A crossed roller bearing is filled through a radial hole in its inner ring. This part closes the hole and carries the raceway across it. Radii are from the bearing's centre.

The hole is 6.5 mm H6, from the ring's bore at radius 22 to its outside at 30. The rollers are 4.5 mm in diameter, on a circle of radius 30.3, and run in a 90° V with a relief at its root, 1 wide and 0.1 deep. A roller can press the part inward with 370 N. A 2 mm dowel holds it, crossing the hole's axis at radius 25 and leaning 8° outward to the front.

It is fitted from the bore, where there is no room for fingers, and has to come out again if the rollers are changed. Nothing may stand into the bore. The rollers must feel no step. 5,000 a year; greased.

The rollers cross this part on every lap, so it takes the same duty as a bearing ring: 100Cr6, turned from bar, hardened and ground. The body is 6.49 mm, a close fit in the hole. The V is 5.8 mm high at its mouth, so the plug spans it at the middle and the ring carries it on at both sides. It is finished by grinding plug and ring together, and the two stay a pair.

A fitter needs a handle, so an M3 thread in the inner end takes a rod for pushing in and drawing out. It is only 1.8 deep, because the dowel's hole begins about 1.9 from that end; the core drill runs on into it.

The dowel is in double shear: 370 / (2 × 3.14) = 59 MPa, which is little for hardened steel. The inner end stops 0.1 short of the bore, and both ends are chamfered by 0.2.

The part in CadQuery (millimetres):

```python
"""Loading plug. Its V carries on the inner ring's without a step. The last two rollers stop and clock it, ready for the pin; its origin is the bearing's centre."""

from math import radians, sqrt, tan
import cadquery as cq

BREAK = 0.2  # chamfer of hole mouths and small edges
SCREW_D = 3
SCREW_CORE = 2.5
THREAD_DEPTH = 6
CORE_DEPTH = 7
DRILL_POINT = 140
INNER_D = 60  # outside of the inner ring
INNER_BORE = 44
OUTER_BORE = 61.2
RELIEF_W = 1  # grinding relief at the root of each V
RELIEF_DEPTH = 0.1
ROLLER_D = 4.5  # chosen from grades 0.002 apart, which sets the preload
ROLLER_PCD = (INNER_D + OUTER_BORE) / 2
VEE = ROLLER_D / sqrt(2)  # from the roller circle to the root of each V
PLUG_D = 6.5  # ground H6; the plug is pinned in its ring before the raceway is ground, and stays with that ring
PLUG_PLAY = 0.01
PLUG_FROM = INNER_BORE / 2 + 0.1  # its inner end lies just short of the bore
PLUG_THREAD = 1.8  # depth of an M3 thread, for the rod that guides it in and pulls it out
PLUG_CORE = 2.8
PIN_D = 2  # dowel pin ISO 8734, a push fit in the plug
PIN_R = 25  # where it crosses the plug's axis
PIN_LEAN = 8  # outward, so that its hole comes out clear of an O-ring at the inner ring's front face, and a punch drives it back


def vee(side, land_d, z):
    """Section of a raceway with its relief, from the rear to the front; side 1 is the outer ring's, -1 the inner ring's."""
    root = ROLLER_PCD / 2 + side * VEE
    mouth, half = abs(root - land_d / 2), RELIEF_W / 2
    edge, floor = root - side * half, root + side * RELIEF_DEPTH
    return [(land_d / 2, z - mouth), (edge, z - half), (floor, z - half), (floor, z + half), (edge, z + half), (land_d / 2, z + mouth)]


def blind_thread(depth=THREAD_DEPTH, core_depth=CORE_DEPTH):
    """An M3 hole down from z = 0: chamfer, thread, core hole and drill point."""
    r, core = SCREW_D / 2, SCREW_CORE / 2
    point = core / tan(radians(DRILL_POINT / 2))
    return (
        cq.Workplane("XZ")
        .polyline([(0, 0), (0, -core_depth - point), (core, -core_depth), (core, -depth), (r, -depth), (r, -BREAK), (r + BREAK, 0)])
        .close()
        .revolve(360, (0, 0), (0, 1))
    )


thread = blind_thread(PLUG_THREAD, PLUG_CORE).rotate((0, 0, 0), (0, 1, 0), -90).translate((PLUG_FROM, 0, 0))

pin_hole = (
    cq.Workplane("XY", origin=(PIN_R, 0, 0))
    .transformed(rotate=(0, PIN_LEAN, 0))
    .circle(PIN_D / 2)
    .extrude(PLUG_D, both=True)
)

raceway = (
    cq.Workplane("XZ")
    .polyline([(0, -PLUG_D), (INNER_D / 2, -PLUG_D), *vee(-1, INNER_D, 0), (INNER_D / 2, PLUG_D), (0, PLUG_D)])
    .close()
    .revolve(360, (0, 0), (0, 1))
)

plug = (
    cq.Workplane("YZ")
    .workplane(offset=PLUG_FROM)
    .circle((PLUG_D - PLUG_PLAY) / 2)
    .extrude(INNER_D / 2 - PLUG_FROM)
    .edges("%CIRCLE")
    .chamfer(BREAK)
    .intersect(raceway)
    .cut(thread)
    .cut(pin_hole)
)

result = plug
```
